A lock's core must click into its bore and then stay there; this piece holds it.

Measurements are from the core's axis, with x along the slide:

- The Ø12.8 core has a cross slot, 5.2 × 1.4 mm, for it.
- The bore is Ø13. A ring groove 1.8 mm wide runs round it to radius 8, and the piece circles in this groove as the core turns.
- A spring pushes it towards +x: Ø1.8, 8.5 mm free, centred 3.45 mm to one side, from a floor at x −3.5. The core leaves room out to 4.8 mm on that side.
- During assembly a ramp in the bore presses it in until it lies inside the core. A 2 mm pin does the same for removal.
- A pull of 100 N on the core must not free it.
- The key never touches it.
- Yearly number: 100,000.

Since no key passes through, the plate is solid. It is stamped from brass strip 1.2 mm thick and tumbled; brass runs well against the zinc round it.

It is 5 mm wide with ends on a 6.3 mm radius. Pressed in, it lies inside the core. Sprung out by 1.7 mm, it reaches the groove's floor at radius 8.0 and overlaps the bore's edge by 1.5 mm. A 100 N pull shears a section of 5 × 1.2 mm, which gives 17 MPa.

The ends' corners are rounded by 0.4 mm.

For the spring there is a square tab, 1.2 mm wide along the slide, that reaches 4.6 mm from the centreline. It covers the coil's full width, so the coil cannot slip past. With the plate out, the spring is 6.8 mm long and still pressed by 1.7 mm.

The part in FreeCAD (millimetres):

```python
"""Retainer."""

import math

import FreeCAD as App
import Part
from FreeCAD import Vector

WAFER_R = 6.3
WAFER_W = 5
TAB_AT, TAB_W, TAB_TO, TAB_R = 1.6, 1.2, 4.6, 0.15  # a square shoulder, right across the spring and its pocket
RETAINER_T = 1.2

corner_x = math.sqrt(WAFER_R**2 - (WAFER_W / 2) ** 2)


def at(x, y):
    return Vector(x, y, -RETAINER_T / 2)


def upright(shape):
    return [edge for edge in shape.Edges if abs(edge.Vertexes[0].Z - edge.Vertexes[-1].Z) > RETAINER_T / 2]


bottom = Part.makePolygon([at(-corner_x, -WAFER_W / 2), at(corner_x, -WAFER_W / 2)])
right = Part.Arc(at(corner_x, -WAFER_W / 2), at(WAFER_R, 0), at(corner_x, WAFER_W / 2)).toShape()
top = Part.makePolygon([
    at(corner_x, WAFER_W / 2),
    at(TAB_AT + TAB_W, WAFER_W / 2),
    at(TAB_AT + TAB_W, TAB_TO),
    at(TAB_AT, TAB_TO),
    at(TAB_AT, WAFER_W / 2),
    at(-corner_x, WAFER_W / 2),
])
left = Part.Arc(at(-corner_x, WAFER_W / 2), at(-WAFER_R, 0), at(-corner_x, -WAFER_W / 2)).toShape()

outline = Part.Wire(bottom.Edges + [right] + top.Edges + [left])
retainer = Part.Face(outline).extrude(Vector(0, 0, RETAINER_T))

corners = [edge for edge in upright(retainer) if abs(edge.CenterOfMass.x) > TAB_AT + 0.1]
retainer = retainer.makeFillet(0.4, corners)
corners = [edge for edge in upright(retainer) if abs(edge.CenterOfMass.x - TAB_AT) < 0.1]
retainer = retainer.makeFillet(TAB_R, corners)

result = retainer
Part.show(result)
```
